A three-pole supply terminal needs a base that shuts its housing and holds its live parts. All sizes in mm: y back from the housing's front face, z up from the copper's lower tips; poles at 14.5 pitch.

- Housing: inside 42.4 wide from y 1.2, opening below z 20.8 to 42.8 wide from y 1.0; partitions 1.1 thick, down to z 19 behind y 11.7 and to z 21.7 ahead of it; rear wall from y 22.65, down to z 14.7. The joint is permanent.
- Steel cages: 11 wide, y 7.25–21.5, standing at z 21.7; each takes 4 N m from an M6 screw at z 27.
- Copper strips: 7.5 wide, leaving down and rearwards from y 18.5; lugs 9.5 wide with undersides at z 19.1.
- Conductor tips arrive at y 11.3–18.5 and must stop.
- Starter's seat, below z 13: guides at most 12.5 wide per pole, 2.8 clear in the middle.
- 690 V, 200,000 a year.

Everything but the screws, which are turned in last from the front, drops in from above, so the base is a deck with open tubs, moulded in flame-retardant PA6-GF30 in a straight-pull tool. The ways for the screws are slots open at the top, which saves slides.

Each tub is 8.5 mm high and leaves the cage 0.05 mm on each side at its foot, so it takes the driver's torque. Its side walls, 1.05 mm thick there, also overlap the housing's partitions and lengthen the path between poles. Under the tub a well ends in a 1.2 mm floor. This stops the conductor's tip and carries the strip's lugs, about 0.8 mm on each side of the passage for the copper.

The deck is 42.8 mm wide, 0.2 mm over the housing on each side and at the front, for an ultrasonic shear weld. Slits let the partitions through. Below, two ribs 12.4 mm over the pair and two blocks 2.9 mm apart fit the starter's seat at each pole.

The model, in CadQuery:

```python
"""Closure."""

import cadquery as cq
from math import radians, tan

PITCH = 14.5
POLE_X = (-PITCH, 0, PITCH)
DRAFT = 0.5  # on both mouldings
SLOPE = tan(radians(DRAFT))
PLAY = 0.1  # on each side in a moulded seat
WIDTH = 44.5
DEPTH = 23.7
RIM_Z = 20.5
SKIRT_Z = 14.7
STEP_Y = 9.6
COLLAR_Y = 14.8
ROOT_R = 0.4
SCREW_Z = 27
PORT_BORE = 6.5
WALL = 1.2
CORNER_R = 0.5
THROAT_D = 7.2  # passes the 7.0 gauge of IEC 60947-1 for rigid 25 mm2 and flexible 16 mm2
STRIP_W = 7.5
STRIP_T = 1.5
LUG_Z = 19.1
LUG_SPAN = 9.5
PAD_Y = COLLAR_Y + THROAT_D / 2 + PLAY
SHOE_T = 1
CAGE_W = 11
CAGE_T = 1.5
LAP_GAP = 0.05
WINDOW = 7.2  # the conductor's room in the cage, front to rear
LAPS = 2 * CAGE_T + LAP_GAP
OPEN_Y = PAD_Y - WINDOW - SHOE_T
CAGE_Y, CAGE_BACK = OPEN_Y - LAPS, PAD_Y + STRIP_T + CAGE_T
LIP_Z, LIP_SPAN, NOTCH_W = 14, 41, 1.5
RIB_Z, RIB_Y, RIB_T, RIB_SPAN = 10.5, 11.7, 1.2, 12.4
BLOCK_Y, BLOCK_T, BLOCK_GAP = 14.8, 1.6, 2.9
DECK_T, FLOOR_T, APRON_T, TUB_T, TUB_H = 1.2, 1.2, 2, 1.05, 8.5
SHEAR = 0.2
DECK_Z, FLOOR_Z, APRON_BACK = RIM_Z + DECK_T, LUG_Z - FLOOR_T, STEP_Y + APRON_T
TUB_Z = DECK_Z + TUB_H
TUB_W, TUB_Y, TUB_BACK = CAGE_W + PLAY + 2 * TUB_T, CAGE_Y - PLAY - WALL, CAGE_BACK + TUB_T
POCKET_W = TUB_W + 2 * PLAY
DECK_W, DECK_Y = 2 * (PITCH + SHEAR) + POCKET_W, WALL - SHEAR
PASSAGE_W = STRIP_W + 4 * PLAY


def upward(z):
    return cq.Workplane("XY", origin=(0, 0, z))


def downward(z):
    return cq.Workplane(cq.Plane(origin=(0, 0, z), xDir=(-1, 0, 0), normal=(0, 0, -1)))


def band(plane, width, y0, y1, spacing=0, grow=0):
    """A rectangle from y0 to y1 on the centre line, or a pair of them that far apart, grown all round for draft."""
    xs = (-spacing / 2, spacing / 2) if spacing else (0,)
    return plane.pushPoints([(x, (y0 + y1) / 2) for x in xs]).rect(width + 2 * grow, y1 - y0 + 2 * grow)


def rounded_band(plane, width, y0, y1, radius, grow=0):
    """A single band with rounded corners."""
    sketch = cq.Sketch().rect(width + 2 * grow, y1 - y0 + 2 * grow).vertices().fillet(radius).reset()
    return plane.center(0, (y0 + y1) / 2).placeSketch(sketch)


def rear_lap():
    """The room behind the closure that the housing's rear wall takes."""
    foot_z = SKIRT_Z - PLAY
    return (
        cq.Workplane("YZ")
        .polyline([
            (TUB_BACK, RIM_Z),
            (TUB_BACK + (RIM_Z - foot_z) * SLOPE, foot_z),
            (2 * DEPTH, foot_z),
            (2 * DEPTH, RIM_Z),
        ])
        .close()
        .extrude(WIDTH, both=True)
    )


tub_lean, return_w = TUB_H * SLOPE, (RIB_SPAN - PASSAGE_W) / 2

# Floor that stops the conductor and carries the strip's lugs
pole = band(downward(RIM_Z), RIB_SPAN, STEP_Y + WALL, DEPTH).extrude(RIM_Z - FLOOR_Z, taper=DRAFT)
# Ribs, with webs to the apron
pole = pole.union(
    band(downward(RIM_Z), RIB_T, RIB_Y, DEPTH, RIB_SPAN - RIB_T).extrude(RIM_Z - RIB_Z, taper=DRAFT)
)
pole = pole.union(
    band(downward(RIM_Z), RIB_T, STEP_Y + WALL, BLOCK_Y, RIB_SPAN - RIB_T).extrude(RIM_Z - LIP_Z, taper=DRAFT)
)
# Blocks
block_w = (RIB_SPAN - RIB_T - BLOCK_GAP) / 2
pole = pole.union(
    band(downward(RIM_Z), block_w, BLOCK_Y, BLOCK_Y + BLOCK_T, BLOCK_GAP + block_w)
    .extrude(RIM_Z - RIB_Z, taper=DRAFT)
)
roots = cq.selectors.BoxSelector(
    (-RIB_SPAN, BLOCK_Y, FLOOR_Z - PLAY), (RIB_SPAN, BLOCK_Y + BLOCK_T, FLOOR_Z + PLAY)
)
pole = pole.edges(roots).fillet(ROOT_R)
# Returns beside the strip lap the housing's rear wall
pole = pole.union(
    band(downward(RIM_Z), return_w, CAGE_BACK, DEPTH, RIB_SPAN - return_w)
    .extrude(RIM_Z - SKIRT_Z + PLAY, taper=DRAFT)
)
pole = pole.cut(rear_lap())
# A tub holds the cage and overlaps the partitions
pole = pole.union(
    rounded_band(upward(DECK_Z), TUB_W, TUB_Y, TUB_BACK, TUB_T).extrude(TUB_H, taper=DRAFT)
)

# Room for the cage, a well for the conductor's tip and the strip's lugs, and ways for screw and strip
seat = (
    rounded_band(downward(TUB_Z), CAGE_W + PLAY, CAGE_Y - PLAY, CAGE_BACK, CORNER_R, grow=tub_lean)
    .extrude(TUB_H, taper=DRAFT)
)
seat = seat.union(
    band(downward(DECK_Z), LUG_SPAN + 2 * PLAY, PAD_Y - WINDOW, CAGE_BACK).extrude(DECK_Z - LUG_Z)
)
seat = seat.union(
    band(downward(TUB_Z), PORT_BORE, WALL, COLLAR_Y, grow=tub_lean)
    .extrude(TUB_Z - SCREW_Z + PORT_BORE / 2, taper=DRAFT)
)
seat = seat.union(
    band(downward(TUB_Z), PASSAGE_W, PAD_Y - PLAY, DEPTH, grow=(TUB_Z - FLOOR_Z) * SLOPE)
    .extrude(TUB_Z - FLOOR_Z, taper=DRAFT)
)

# Deck, slit for the partitions; its front and side rims are the shear weld
closure = band(upward(RIM_Z), DECK_W, DECK_Y, TUB_BACK).extrude(DECK_T).edges("|Z").fillet(CORNER_R)
closure = closure.cut(band(upward(RIM_Z), PITCH - TUB_W, APRON_BACK, DEPTH, PITCH).extrude(DECK_T))
# Apron, with a lip under each pole
closure = closure.union(
    band(downward(RIM_Z), DECK_W, STEP_Y, APRON_BACK).extrude(RIM_Z - LIP_Z, taper=DRAFT)
)
for spacing in (PITCH, LIP_SPAN + NOTCH_W):
    closure = closure.cut(band(upward(LIP_Z), NOTCH_W, 0, DEPTH, spacing).extrude(SKIRT_Z - LIP_Z))
for x in POLE_X:
    closure = closure.union(pole.translate((x, 0, 0))).cut(seat.translate((x, 0, 0)))

result = closure
```
